Design the guide for a sliding hinge rod. Two of these let a plasma cleaner's door move in and out as its seal is squeezed.

Measure from the front panel's outer face. Panel and wall are 3 thick together, with a 14.5 hole. The 8 mm rod runs in two bought bushes, 10 outside and 8 long, set as far apart as the guide allows. The hinge block stops on the guide 3 in front of the datum. At that moment a bar on the rod's end lies 39.5 behind it; the bar must stop on the guide after 2.5 of travel. A spring of 14.6 bore surrounds the guide and needs a seat 10 behind the datum.

Both guides must be lined up on their rods once fitted. Each carries 11.3 N of door weight, 130 in front of its mouth, and 25 N of a gas line's tug at 255. Indoor use; 600 a year.

Turned from 19 mm brass hexagon, the guide keeps 3 mm of hexagon as a flange on the panel, and its front face stops the hinge block. The barrel runs 37 back, which leaves the bar its 2.5 of travel.

An M14 x 1 thread passes the 14.5 hole with 0.25 to spare on each side. The guides can therefore settle on their rods before the nuts are tightened. A nut 7 high on the 3 mm of sheet ends at 10, where the spring needs its seat. Behind the thread the barrel is 12.6, so the spring clears it by 1.0.

The 10 mm bore goes right through and is reamed in the same chucking as thread and shoulder, so both bushes lie in line. Their centres are 32 apart, and the rear one takes (11.3 × 134 + 25 × 259) / 32 = 250 N. At the panel this bends the 12.6 x 10 tube with 250 × 33 / 118 = 70 MPa, which the brass stands.

CAD program (build123d, mm):

```python
"""Hinge guide. Its hexagon lies on the panel at z = 0. It has play in the sheets, and its nut is drawn tight once the door hangs."""

from math import radians, tan
from build123d import *

X, Y, Z = (1, 0, 0), (0, 1, 0), (0, 0, 1)
NX = (-1, 0, 0)
NZ = (0, 0, -1)
STANDING = (Align.CENTER, Align.CENTER, Align.MIN)
RELIEF = 1.5
GUIDE_L = 37
GUIDE_D = 12.6
GUIDE_BORE = 10
GUIDE_AF = 19
GUIDE_HEX = 3
GUIDE_THREAD = 14
GUIDE_THREAD_L = 12


def place(point, way=Z, across=None):
    """Puts a piece's origin at point, its z along way and its x along across."""
    return Location(Plane(origin=point, z_dir=way, x_dir=across or (Y if way in (X, NX) else X)))


def drill(points, way, d, depth):
    with Locations(*[place(p, way) for p in points]):
        Cylinder(d / 2, depth, align=STANDING, mode=Mode.SUBTRACT)


def outline(corners, plane=Plane.XY):
    """A polygon of (u, v) or, for a rounded corner, (u, v, radius)."""
    points = [c[:2] for c in corners]
    if sum(a[0] * b[1] - b[0] * a[1] for a, b in zip(points, points[1:] + points[:1])) < 0:
        points.reverse()
    with BuildSketch(plane) as sketch:
        Polygon(*points, align=None)
        for u, v, radius in (c for c in corners if len(c) == 3):
            fillet(sketch.vertices().sort_by_distance((u, v, 0))[0], radius)
    return sketch.sketch


def turned(*corners):
    """Half the section of a round piece, as (r, z)."""
    return outline(corners, Plane.XZ)


def hexagon(af, z0, z1, bevel=30):
    """A length of hexagon bar with its corners chamfered."""
    r, drop = af * 0.59, af * 0.11 * tan(radians(bevel))
    with BuildPart() as bar:
        with BuildSketch(Plane.XY.offset(z0)):
            RegularPolygon(af / 2, 6, major_radius=False)
        extrude(amount=z1 - z0)
        revolve(turned((0, z0), (af * 0.48, z0), (r, z0 + drop), (r, z1 - drop), (af * 0.48, z1), (0, z1)), Axis.Z, mode=Mode.INTERSECT)
    return bar.part


r, crest = GUIDE_D / 2, GUIDE_THREAD / 2
with BuildPart() as guide:
    add(hexagon(GUIDE_AF, -GUIDE_HEX, 0, bevel=15))
    revolve(turned((0, 0), (r, 0), (r, RELIEF), (crest, RELIEF), (crest, GUIDE_THREAD_L), (r, GUIDE_THREAD_L + crest - r), (r, GUIDE_L), (0, GUIDE_L)), Axis.Z)
    drill([(0, 0, GUIDE_L)], NZ, GUIDE_BORE, GUIDE_L + GUIDE_HEX)

result = guide.part
```
